This is the upper shell of a round floor-cleaning robot. Datum: body centre on the floor, z up, nose toward −y, sizes in mm.

- Body radius 159, top at z 76; it meets the chassis at z 24.5.
- Eight 2.9 screws rise through chassis seats with tops at z 50.5, at (±61.5, −115), (±83, −35.5), (±144.5, 8) and (±127.5, 79.5).
- A bumper covers the front half. Its top lip, inner radius 151.6, z 73.4 to 75.6 at that edge, moves back 4.
- A drawer 209 wide, top at z 70, slides in from the rear on runners 214 wide, tops at z 26.8. Its sprung latch needs a catch at radius 156.2.
- Sensor housings in the front wall, radius 141.5, must not lift: tops at z 57.1 at ±15° and ±38° from the nose, and at z 59.8 at 0° and ±51°.
- Fan air leaves on the +x side at y 48, z 49. A rocker switch, cut-out 13 by 19.2, sits on the −x side at y 32.5, z 49, and faces 12° to the rear of −x.
- A trim panel 84 wide and 1.6 thick, its round ends centred on (0, −15) and (0, −76), lies flush in the top. Two keys, diameter 11, rise through it at (±14, −97), and an infrared receiver looks up through it at (0, −108.5).
- The keys' board, top at z 67, hangs from two 2.2 screws at (±24, −84).
- Two wheel-drop switches, tops at z 69.1 at (±104, −42.8), and the drawer's connector, top at z 62 at (108.7, 101), must not lift either.
- People may lift the full robot, 2.8 kg, by it.
- 120,000 a year.

At 120,000 a year a shell this size is injection moulded, in ABS. The roof is 3 mm thick and the skirts about 2.3 mm. Lifting the robot puts 27 N on eight screws, 3.4 N each, so plain bosses hanging from the roof to z 50.5 will do.

In front the roof's edge stops at about radius 146.5. The bumper's lip comes back to 147.6, so about 1 mm remains. Lower down a flange reaches radius 149; its top, at z 71.5, passes 1.6 mm under the pushed-in lip. Behind the bumper the skirts run down to the chassis. The grille, nine slots 2.1 mm high, and the switch pocket both face sideways, so one mould slide on each side forms them together with the skirt's whole outside. The pocket's walls run along the slide's path for that reason.

Ribs under the roof end 0.05 mm above the sensor housings and 0.3 mm above the drawer. Over the drawer the skirt is cut away to a rim about 2 mm high, and the latch catches behind it. The top also has a recess for a trim panel.

The model, in CadQuery:

```python
"""Top cover."""

from math import cos, radians, sqrt, tan
import cadquery as cq

SIDES = (-1, 1)  # L, R
DRAFT = 0.6
COVE = 1.2
WALL = 2.5
GATE_POCKET = (4.6, 0.8)  # diameter and depth: it takes the vestige of a neighbour's sprue
HEIGHT = 76
SEAM = 24.5
BODY_R = 159
FRONT_R = 143
SHOULDER = ((140, -10.6), (170, 15.6))  # the slanted step behind the bumper's ends
WELLS = [(s * x, y) for s in SIDES for x, y in ((61.5, -115), (83, -35.5), (144.5, 8), (127.5, 79.5))]
WELL_TOP = 48
BAY_X = 105.2
RAIL_X = 107.4
RAIL_Z = 23.8
COVER_WALL, COVER_FRONT_R, GLOSS_R = 3, 147, 145
CEILING = HEIGHT - COVER_WALL
PANEL = ((0, -15), (0, -76))
PANEL_W = 84
PANEL_T = 1.6
PANEL_UNDER = HEIGHT - PANEL_T - WALL
PANEL_GATE = (0, -50)  # on its underside
KEYS = [(s * 14, -97) for s in SIDES]
KEY_D = 11
KEY_SCREWS, KEY_BOARD_Z, KEY_BOARD_T = [(s * 24, -84) for s in SIDES], 65.8, 1.2
KEY_BOARD_TOP = KEY_BOARD_Z + KEY_BOARD_T
TOP_RECEIVER = (0, -108.5)  # it looks up through the panel, which passes infrared
GRILLE_Y, GRILLE_Z, LOUVRES, LOUVRE_PITCH = 48, 49, 9, 3.4
SWITCH_ANGLE, SWITCH_R = -102, 156.4
LARGE = (2.9, 2.3, 3.2)
SMALL = (2.2, 1.75, 2.5)
EYES, EYE_Z = [s * a for s in SIDES for a in (15, 38)], 53  # obstacle sensors
SENSOR = (26, 8.2, 11.6)
RECEIVERS, RECEIVER_Z = (0, -51, 51), 55  # for the dock's beacon and the remote control
RECEIVER = (SENSOR[0], 9.6, 9.8)
DECK = 61.5
DROP_SWITCH = (104, -42.8)
BIN_TOP = 70
LATCH_Y = 146.5
LATCH_CATCH = 156.1
CONTACT_Y = 101
CONTACT_Z = (53, 58)


def rect(x0, x1, y0, y1, z0, z1, draft=DRAFT):
    """A block from z0 to z1, narrowing toward z1 by the draft."""
    if draft < 0:  # drawn from its wide end
        grow = abs(z1 - z0) * tan(radians(-draft))
        return rect(x0 - grow, x1 + grow, y0 - grow, y1 + grow, z1, z0, -draft)
    return (
        cq.Workplane("XY", origin=((x0 + x1) / 2, (y0 + y1) / 2, z0))
        .rect(x1 - x0, y1 - y0)
        .extrude(z1 - z0, taper=draft)
    )


def patch(w, h, at, z0, z1, draft=DRAFT):
    return rect(at[0] - w / 2, at[0] + w / 2, at[1] - h / 2, at[1] + h / 2, z0, z1, draft)


def discs(d, places, z0, z1, draft=DRAFT):
    """Drafted round pins from z0 to z1, with diameter d at z0."""
    end_r = d / 2 - abs(z1 - z0) * tan(radians(draft))
    pin = cq.Solid.makeCone(d / 2, end_r, abs(z1 - z0), cq.Vector(0, 0, z0), cq.Vector(0, 0, z1 - z0))
    return cq.Workplane("XY").pushPoints(places).eachpoint(lambda loc: pin.moved(loc), True)


def slot(a, b, w, z0, z1):
    """An upright slot that runs along y from a to b."""
    return (
        cq.Workplane("XY", origin=(a[0], (a[1] + b[1]) / 2, z0))
        .slot2D(abs(a[1] - b[1]) + w, w, 90)
        .extrude(z1 - z0)
    )


def rim(solid, angle):
    """Turns a solid from the front to its place on the rim."""
    return solid.rotate((0, 0, 0), (0, 0, 1), angle)


def turned(*points):
    """An (r, z) section revolved about the upright axis, with its seam toward the rear."""
    return cq.Workplane("YZ").polyline(points).close().revolve(360, (0, 0, 0), (0, 1, 0))


def bosses(body, places, root, top, screw):
    """Drafted screw bosses, cored as deep as a pin may go, with a lead-in."""
    way = 1 if top > root else -1
    depth = min(abs(top - root) - 0.6, 10 * screw[1])
    return (
        body.union(discs(2 * screw[0] + 0.2, places, top, root, -DRAFT))
        .cut(discs(screw[1], places, top, top - way * depth))
        .cut(discs(screw[1] + 0.6, places, top, top - way * 0.35, 45))
    )


SIDE = "YZ"  # sketches in (y, z), extruded along x


def side_patch(w, h, at, r, x0, x1, draft):
    """A round-cornered block along x, narrowing toward x1 by the draft."""
    section = cq.Sketch().rect(w, h).vertices().fillet(r)
    return cq.Workplane(SIDE, origin=(x0, *at)).placeSketch(section).extrude(x1 - x0, taper=draft)


def skirt(depth=0):
    return turned((0, SEAM - 1), (BODY_R - depth, SEAM - 1), (BODY_R - 0.7 - depth, 80), (0, 80))


def switch_pocket():
    """The recess and the cut-out; their walls run along x, the way the mould's slide draws."""
    recess, hole = ((-(SWITCH_R + z) * cos(radians(SWITCH_ANGLE)), GRILLE_Z) for z in (0.6, -0.9))
    grow = 15 * tan(radians(0.5))
    outside = rim(rect(-20, 20, -SWITCH_R - 20, -SWITCH_R, GRILLE_Z - 20, GRILLE_Z + 20, 0), SWITCH_ANGLE)
    return (
        side_patch(16 + 2 * grow, 22 + 2 * grow, recess, 1 + grow, -165, -150, 0.5).intersect(outside),
        cq.Workplane(SIDE, origin=(-160, *hole)).rect(13, 19.2).extrude(12),
    )


def cover_plan(z0, z1, inset=0):
    """The round front and the wide rear behind the shoulders, drafted."""
    half = [*SHOULDER, (SHOULDER[1][0], 170)]
    rear = cq.Workplane("XY", origin=(0, 0, z0)).polyline(half + [(-x, y) for x, y in half[::-1]]).close()
    if inset:
        rear = rear.offset2D(-inset, "intersection")
    front = discs(2 * (COVER_FRONT_R - inset), [(0, 0)], z0, z1, 0.5)
    return front.union(rear.extrude(z1 - z0, taper=0.5))


def make_top_cover():
    top = turned(
        (0, SEAM), (BODY_R - 0.05, SEAM), (BODY_R - 0.7, HEIGHT - 1.6), (GLOSS_R + 0.4, HEIGHT - 0.4), (GLOSS_R, HEIGHT), (0, HEIGHT)
    )
    top = top.edges("%CIRCLE").edges(">>Z[1]").fillet(1.5)
    room = turned((0, SEAM - 1), (BODY_R - 2.3, SEAM - 1), (BODY_R - 2.9, CEILING - 0.6), (GLOSS_R - 2, CEILING), (0, CEILING))
    room = room.edges("%CIRCLE").edges(">>Z[1]").fillet(COVE)

    cover = top.intersect(cover_plan(SEAM - 1, HEIGHT + 1))
    cover = cover.cut(room.intersect(cover_plan(SEAM - 2, HEIGHT, WALL + 0.1)))
    # the latch's teeth catch in it
    catch = rect(-16, 16, LATCH_Y + 6, 170, BIN_TOP, CEILING - 0.3)
    cover = cover.cut(catch.intersect(discs(2 * LATCH_CATCH + 0.2, [(0, 0)], BIN_TOP, CEILING - 0.3)))
    cover = cover.cut(rect(-170, 170, -170, -3.6, SEAM - 1, 69.5, 1))
    lip = cq.Workplane("XY", origin=(0, 0, 69.5)).circle(COVER_FRONT_R + 2).circle(COVER_FRONT_R - 1.5).extrude(2)
    cover = cover.union(lip.intersect(rect(-170, 170, -170, -8, 69.5, 71.5, 0)))
    cover = cover.cut(rect(-BAY_X, BAY_X, 90, 170, BIN_TOP + 0.4, SEAM - 1, -0.5))
    cover = cover.cut(rect(-RAIL_X - 0.2, RAIL_X + 0.2, 90, 170, SEAM - 1, RAIL_Z + 4, 0))

    # panel recess and key holes
    cover = cover.union(slot(*PANEL, PANEL_W + 4, CEILING + 0.1, PANEL_UNDER))
    cover = cover.cut(slot(*PANEL, PANEL_W + 0.3, HEIGHT + 1, HEIGHT - PANEL_T))
    for d, places in ((KEY_D + 0.6, KEYS), (2.4, [(0, KEYS[0][1])]), (13, [TOP_RECEIVER])):
        cover = cover.cut(cq.Workplane("XY", origin=(0, 0, 70)).pushPoints(places).circle(d / 2).extrude(HEIGHT - 70))
    cover = cover.cut(discs(GATE_POCKET[0], [PANEL_GATE], HEIGHT - PANEL_T, HEIGHT - PANEL_T - GATE_POCKET[1], 10))

    # bosses, stiffening ribs and the ribs that hold the drawer, its connector, the drop switches, the obstacle sensors and the receivers down
    cover = bosses(cover, WELLS, CEILING + 0.1, WELL_TOP + WALL, LARGE)
    cover = bosses(cover, KEY_SCREWS, PANEL_UNDER + 1.4, KEY_BOARD_TOP, SMALL)
    for x in (-80, -38, 38, 80):
        cover = cover.union(rect(x - 0.7, x + 0.7, 70, 138 - 0.3 * abs(x), CEILING + 0.1, BIN_TOP + 0.3, 1))
    for x in (-66, 66):
        cover = cover.union(rect(x - 0.7, x + 0.7, -60, 60, CEILING + 0.1, 71.6, 1))
    cover = cover.union(patch(2, 12, (RAIL_X + 1.3, CONTACT_Y), CEILING + 0.1, CONTACT_Z[1] + 4.1, 0.5))
    for s in SIDES:
        cover = cover.union(patch(8, 1.6, (s * (DROP_SWITCH[0] - 1), DROP_SWITCH[1]), CEILING + 0.1, DECK + 7.7, 0.5))
    for angles, z in ((EYES, EYE_Z + SENSOR[1] / 2 + 0.05), (RECEIVERS, RECEIVER_Z + RECEIVER[1] / 2 + 0.05)):
        for a in angles:
            cover = cover.union(rim(patch(20, 1.6, (0, 1.5 - FRONT_R), CEILING + 0.1, z, 0.5), a))

    # an oval recess in each skirt: the exhaust grille on R, the power switch on L
    for s in SIDES:
        oval = cq.Workplane(SIDE, origin=(s * 165, GRILLE_Y, GRILLE_Z)).slot2D(72, 38).extrude(-s * 40, taper=1)
        cover = cover.cut(oval.cut(skirt(0.8)))
    louvres = [GRILLE_Z + (k - (LOUVRES - 1) / 2) * LOUVRE_PITCH for k in range(LOUVRES)]
    for z in louvres:
        length = 29 + 2 * sqrt(15.5**2 - (z - GRILLE_Z) ** 2)
        cover = cover.cut(side_patch(length, 2.1, (GRILLE_Y, z), 0.8, 160, 132, 0.5))
    pad = rect(-9.6, 9.6, -SWITCH_R - 6, -SWITCH_R + 1.7, GRILLE_Z - 13, CEILING - 0.2, -DRAFT)
    cover = cover.union(rim(pad, SWITCH_ANGLE).intersect(skirt(1.2)))
    for pocket in switch_pocket():
        cover = cover.cut(pocket)
    return cover


result = make_top_cover()
```
